Three of these carry the rear half of a wagon's floor; 6,000 a year in all. Each spans two steel rails whose inner faces are 449.4 mm apart. The rails are 20 mm high. Take their top faces as datum: the floor lies there, so your part must come flush with it. The three stand 136 mm apart.

A cable runs beneath, 190 mm from the middle, in a stick-on clip 8.4 mm high. Clip and cable must stay above the rails' undersides, and the clip needs a flat face. On one of the three, cloth flaps wrap the middle 100 mm.

The worst load is a 20 kg can on a 120 mm foot, standing on the middle of one of them. Double it for kerbs: 400 N. The floor lives outdoors.

The clip needs 8.4 of the rails' 20 mm, so at most 11.6 is left for the beam. I use 20 × 10 mm box tube laid flat. It gives the floor and the clip a broad face, and its rounded corners are kind to the cloth.

The can gives 400 × (449.4 / 4 − 120 / 8) = 38.9 N m. With a 1 mm wall the section modulus is about 168 mm³, so the stress is 232 MPa. Mild steel would be at its yield point; S355 leaves half as much again without a heavier wall.

The tube is sawn square to 449.4 mm and butts on both rails. Welding closes both ends, so hot air needs a way out. A 3 mm vent sits in one side wall at mid-height, where bending stress is least, and 170 mm from the middle, well away from the largest moment.

Left open, the vent would let rain in, and its lower edge is 2.5 mm above the tube's inner floor, so water would stay and rust the 1 mm wall from inside. So the welded floor is painted, and the vent stays open until the paint has been baked and the tube is dry inside. The 3 mm hole is then filled with neutral silicone sealant, which gives off no acid to rust the steel.

The part in build123d (millimetres):

```python
"""Rear rung. It lies along x, centred on the origin; the rails' top faces are at z = 5."""

from build123d import *

POST_X = 245
TUBE_W = 15
POST_IN = POST_X - TUBE_W / 2
VENT = 3  # filled with sealant once the welded floor is painted
WASHER_T = 1.6
RAIL_W = 10
RUNG_W = 20
RUNG_H = 10
RUNG_WALL = 1
RUNG_VENT_X = 170
HINGE_PLAY = 1.2  # a side, for 1 mm on each welded width and for both coats
REAR_RAIL_X = POST_IN - WASHER_T - HINGE_PLAY - RAIL_W / 2


def box_section(w, h, wall, r):
    with BuildSketch() as section:
        RectangleRounded(w, h, r)
        RectangleRounded(w - 2 * wall, h - 2 * wall, r - wall, mode=Mode.SUBTRACT)
    return section.sketch


def bore(d, places, plane=Plane.XY, reach=600):
    """Holes square to the plane, cut to half the reach on each side of it."""
    with Locations(*[plane * Pos(*p) for p in places]):
        Cylinder(d / 2, reach, mode=Mode.SUBTRACT)


def tube(w, h, wall, r, x0, x1):
    """Box tube along x, w wide in y and h high in z."""
    return extrude(Plane.YZ.offset(x0) * box_section(w, h, wall, r), amount=x1 - x0)


def rung(rail_x):
    with BuildPart() as piece:
        tube(RUNG_W, RUNG_H, RUNG_WALL, 2, RAIL_W / 2 - rail_x, rail_x - RAIL_W / 2)
        bore(VENT, [(RUNG_VENT_X, 0)], Plane.XZ.offset(RUNG_W / 2), RUNG_W)
    return piece.part


def make_rear_rung():
    return rung(REAR_RAIL_X)


result = make_rear_rung() if callable(make_rear_rung) else make_rear_rung
```
